The round base of a service robot, 500 mm across, is closed by two half covers between a lower and an upper ring, 213 mm apart. This is the front one. The datum is the robot's axis on the lower ring. The halves meet on the plane through the axis. There, steel eyes 2 mm thick stand 241 mm to each side at heights of 22 and 175, and M3 screws come through them from the rear, undone in service. A lidar stands 205 mm in front of the axis. Its base, 78 mm in diameter, spans heights 81 to 104; its head, 76 mm in diameter, spans heights 104 to 140 and needs a clear view of 240 degrees. The head's sender and receiver are 12 mm wide and sit 10.5 mm to each side of its line of sight. A depth camera looks through a pane of 121 × 32 mm, centred at 176. The cover goes on from the front with the lidar in place. Trolleys knock against it. 1,000 a year.

The lidar's view sets the shape. A slot 45 mm high runs round the front, and its back is a V whose sides sweep forward from the ends by 30 degrees, so 180 + 2 × 30 = 240 degrees stay open, seen from the V's tip. The tip must lie well behind the lidar's axis, because sender and receiver reach 10.5 + 6 = 16.5 mm to each side. With the slot's ends 62 mm in front of the robot's axis, the V's sides would pass only 2.7 mm behind the lidar's; the lining would start to mask sender and receiver 103 degrees from straight ahead, and the clear view would be about 207 degrees, not 240. So the ends lie 19 mm further to the rear, 43 mm in front of the robot's axis. That puts the tip 19.8 mm behind the lidar's axis and the V's sides 19.8 × cos 30° = 17.1 mm behind it, just clear of the 16.5 mm, and all 240 degrees stay open. A notch at the tip, 80 mm wide and running out to the rear, lets the cover slide on past the lidar, with 1 mm to spare at each side of its base.

ABS takes knocks, and the moulding draws to the front, as the slot does; its floor and ceiling open by 0.6 degrees for that. The slot has its own 3 mm lining, so the inside of the base stays hidden, but for a gap of 21.5 mm at each side of the lidar where the notch cuts the lining.

Four bosses at the edges carry brass M3 inserts, since the screws are undone in service. The cover stops 0.8 mm short of each ring. Its height scatters by about 0.5 mm, so it never jams. The pane's opening has 0.2 mm of play.

The part in OpenSCAD (millimetres):

```openscad
// Front cover.

$fn = 96;

BODY_R = 250;
BODY_FN = 720;
WALL = 3;
DRAFT = 1;  // degrees, on walls
RIB_DRAFT = 0.6;  // degrees, on bosses and in the lidar slot
COVER_Z = 115;
BELT_Z = 328;
COVER_H = BELT_Z - COVER_Z;
SEAM = 0.1;  // each base cover stops so far short of the middle,
COVER_PLAY = 0.8;  // and of each ring
SLOT_LOW = 215;
SLOT_HIGH = 260;
SLOT_END_Y = -43;
SLOT_SWEEP = 30;  // the V's sides pass 17 behind the lidar's axis, clear of sender and receiver
SLOT_ROUND = 5;
WINDOW_Z = 291;
WINDOW = [121, 32];
COVER_SCREW_X = 241;
COVER_SCREW_Z = [137, 290];
SHEET = 2;
LIDAR_Y = -205;
LIDAR_D = 76;
INSERT_L = 6;  // brass M3 inserts, for the screws that are undone in service
SIDES = [-1, 1];
eps = 0.01;

COVER_SCREWS = [for (side = SIDES, z = COVER_SCREW_Z) [side * COVER_SCREW_X, 0, z - COVER_Z]];

// A round boss or hole: d across at z0, and narrowing by its draft towards z1.
module post(d, z0, z1, draft = 0) {
    translate([0, 0, z0])
        cylinder(h = z1 - z0, r1 = d / 2, r2 = d / 2 - (z1 - z0) * tan(draft));
}

// A moulded hole, open at z0, for a heat-set insert.
module insert_hole(screw, z0) {
    post(screw + 1, z0 - eps, z0 + INSERT_L + 2);
}

// Half of the round wall, on the side of -y.
module cover_half() {
    translate([0, 0, COVER_PLAY])
        linear_extrude(COVER_H - 2 * COVER_PLAY)
            difference() {
                circle(BODY_R, $fn = BODY_FN);
                circle(BODY_R - WALL, $fn = BODY_FN);
                translate([-BODY_R - 1, -SEAM])
                    square([2 * BODY_R + 2, BODY_R + 2]);
            }
}

// The slot that the lidar looks through: its back is a V, its floor and ceiling open towards the front.
module lidar_slot(grow) {
    reach = BODY_R + 10;
    low = SLOT_LOW - COVER_Z - grow;
    high = SLOT_HIGH - COVER_Z + grow;
    end_x = sqrt(pow(BODY_R, 2) - pow(SLOT_END_Y, 2));
    tip = SLOT_END_Y - end_x * tan(SLOT_SWEEP) + grow / cos(SLOT_SWEEP);
    lead = (reach - BODY_R) * tan(RIB_DRAFT);
    r = SLOT_ROUND + grow;
    overlap = 10;  // of the V's two arms, past the middle

    for (arm = [0, 1])
        mirror([arm, 0, 0])
            hull() {
                // front opening
                translate([-overlap, -reach, low - lead])
                    cube([reach + overlap, eps, high - low + 2 * lead]);
                // rounded edges along the back
                for (x = [-overlap, reach]) {
                    y = tip - r / cos(SLOT_SWEEP) + x * tan(SLOT_SWEEP);
                    inset = r / cos(RIB_DRAFT) + (y + BODY_R) * tan(RIB_DRAFT);
                    for (z = [low + inset, high - inset])
                        translate([x, y, z])
                            rotate([90, 0, 90 + SLOT_SWEEP])
                                cylinder(h = eps, r = r);
                }
            }
}

// The lidar stands through the tip of the V and the slot's floor, and the cover slides on past it.
module lidar_notch() {
    r = LIDAR_D / 2 + 2;
    flare = LIDAR_D * tan(DRAFT);
    translate([0, LIDAR_Y, SLOT_LOW - COVER_Z - 2 * WALL])
        linear_extrude(SLOT_HIGH - SLOT_LOW + WALL) {
            circle(r);
            polygon([[-r, 0], [r, 0], [r + flare, LIDAR_D], [-r - flare, LIDAR_D]]);
        }
}

module pill(grow, z) {
    r = WINDOW[1] / 2 + grow;
    rotate([90, 0, 0])
        linear_extrude(BODY_R + WALL)
            hull()
                for (side = SIDES)
                    translate([side * (WINDOW[0] / 2 + grow - r), z])
                        circle(r);
}

module lining() {
    intersection() {
        union() {
            lidar_slot(WALL);
            for (p = COVER_SCREWS)  // screw bosses
                translate(p)
                    rotate([90, 0, 0])
                        difference() {
                            post(7, SHEET / 2, BODY_R / 3, -RIB_DRAFT);
                            insert_hole(3, SHEET / 2);
                        }
        }
        cylinder(h = COVER_H, r = BODY_R - WALL / 2, $fn = BODY_FN);
    }
}

module cover() {
    difference() {
        union() {
            cover_half();
            lining();
        }
        lidar_slot(0);
        lidar_notch();
        pill(0.2, WINDOW_Z - COVER_Z);
    }
}

cover();
```
